The lowest point of a 20 litre spray tank is a threaded neck. This part closes it and carries the suction coupling; it is taken off by hand to clean the strainer.

- Neck: 44 mm diameter, 18 mm long, with a trapezoidal thread of 5 mm pitch that stands out 2.2 mm and is 1.4 mm wide at its crest. Its one and a half turns begin 5.3 mm from the rim, measured to the middle of the ridge.
- Seal on the neck's rim: foam ring 45.2 x 28 mm, 3 mm thick, to be squeezed to 2 mm.
- Coupling: M14 thread through the middle, held by a nut inside; its O-ring seals against the outer face. Its hexagon is 7 mm high.
- The tank stands on feet that reach 14 mm beyond the neck's rim; the hexagon must stay inside that.
- Liquid head 0.57 m; pesticides and fertiliser; wet gloves.
- 3,000 a year.

The load is small: 0.57 m of liquid is 5.6 kPa, or 8.5 N over the neck. Chemicals and grip matter more, so the cap is polypropylene, injection moulded.

Its end wall is 3 mm. With 2 mm of squeezed seal and the 7 mm hexagon that makes 12 mm, inside the feet's 14. The hole for the coupling is 14.3 mm. The skirt makes the cap 19 mm high, and ten broad ribs give wet gloves a hold, 55 mm across.

The mould leaves a plain bore. A lathe then cuts the thread, which saves an unscrewing core for a part made 3,000 times a year. The groove is 1.8 mm wide at its bottom for a 1.4 mm ridge, with 0.4 mm of play outward, so grit doesn't jam it. A relief 5.5 mm long gives the tool its run-out and leaves about 1.7 mm of wall between the ribs.

The model, in CadQuery:

```python
"""Sump cap, drawn upside down: its mouth, which faces the tank, is at z = 0, and its outer face at z = 19."""

from math import radians, tan
import cadquery as cq

DRAFT = 1.0
FINE_DRAFT = 0.6  # long walls, cores and seats
CAP_PITCH, CAP_CREST, CAP_RIDGE, CAP_FLANK, CAP_START = 5, 1.4, 2.2, 15, 1.2  # the neck's trapezoidal thread
CAP_PLAY, CAP_GROOVE, CAP_RELIEF, CAP_SEAT, CAP_CHAMFER = 0.4, 1.8, 5.5, 2.5, 1.5
CAP_WALL = 3
SUMP_D = 44


def slope(angle):
    return tan(radians(angle))


def turned(profile):
    """A profile of (radius, z) revolved about z."""
    return cq.Workplane("XZ").polyline(profile).close().revolve(360, (0, 0), (0, 1))


def cap_thread(d, out, crest, start, count):
    """Half turns of the thread on a neck of diameter d, which stands out so far; the first begins on +y at z = start."""
    r, root = d / 2, crest / 2 + (out + 0.4) * slope(CAP_FLANK)
    path = cq.Wire.makeHelix(CAP_PITCH, CAP_PITCH / 2, r + out / 2)
    first = (
        cq.Workplane("XZ")
        .polyline([(r - 0.4, -root), (r + out, -crest / 2), (r + out, crest / 2), (r - 0.4, root)])
        .close()
        .sweep(path, isFrenet=True)
    )
    return [
        first.rotate((0, 0, 0), (0, 0, 1), 90 + 180 * k).translate((0, 0, start + k * CAP_PITCH / 2))
        for k in range(count)
    ]


CAP_LIFT = (CAP_GROOVE - CAP_CREST) / 2 + CAP_PLAY * slope(CAP_FLANK) - 0.02  # the seal lifts a cap until its thread bears


def screw_cap(d, outer, height, ribs):
    """A ribbed cap for a neck of diameter d as it leaves the mould, with its mouth at z = 0."""
    r, R = d / 2 + CAP_PLAY - 0.1, outer / 2
    cap = turned([
        (r + (height - CAP_WALL) * slope(FINE_DRAFT), CAP_CHAMFER), (r + CAP_RIDGE + 0.2, 0), (R, 0),
        (R - 0.4, height - 2), (R - 2.4, height), (0, height), (0, height - CAP_WALL), (r, height - CAP_WALL),
    ])
    width = 1.5 * R / ribs * 2
    section = cq.Sketch().push([(R - 0.5, 0)]).rect(3, width).reset().vertices().fillet(1)
    rib = cq.Workplane("XY").placeSketch(section).extrude(height - 3, taper=DRAFT)
    for k in range(ribs):
        cap = cap.union(rib.rotate((0, 0, 0), (0, 0, 1), (180 + k * 360) / ribs))
    return cap


def cap_grooves(d, height):
    # The thread and its relief are cut on the lathe, since no core unscrews here
    out, top = CAP_RIDGE + CAP_PLAY, height - CAP_WALL - CAP_SEAT
    turns = cap_thread(d, out, CAP_GROOVE, CAP_START + CAP_LIFT - CAP_PITCH, int(2 * (top - CAP_START + 4) / CAP_PITCH))
    relief = turned([
        (d / 2, top), (d / 2 + out + 0.1, top), (d / 2 + out + 0.1, top - CAP_RELIEF),
        (d / 2, top - CAP_RELIEF - CAP_CHAMFER),
    ])
    return [relief, *turns]


OUTLET_H = 19
COUPLING_D = 14


def outlet_moulding():
    """The sump's cap; the coupling passes through it, and the strainer is the coupling's nut."""
    r = (COUPLING_D + 0.3) / 2
    bore = cq.Solid.makeCone(
        r, r + CAP_WALL * slope(DRAFT), CAP_WALL, cq.Vector(0, 0, OUTLET_H), cq.Vector(0, 0, -1)
    )
    return screw_cap(SUMP_D, SUMP_D + 9.4, OUTLET_H, 10).cut(cq.Workplane(obj=bore))


def make_outlet():
    outlet = outlet_moulding()
    for groove in cap_grooves(SUMP_D, OUTLET_H):
        outlet = outlet.cut(groove)
    return outlet


result = make_outlet()
```
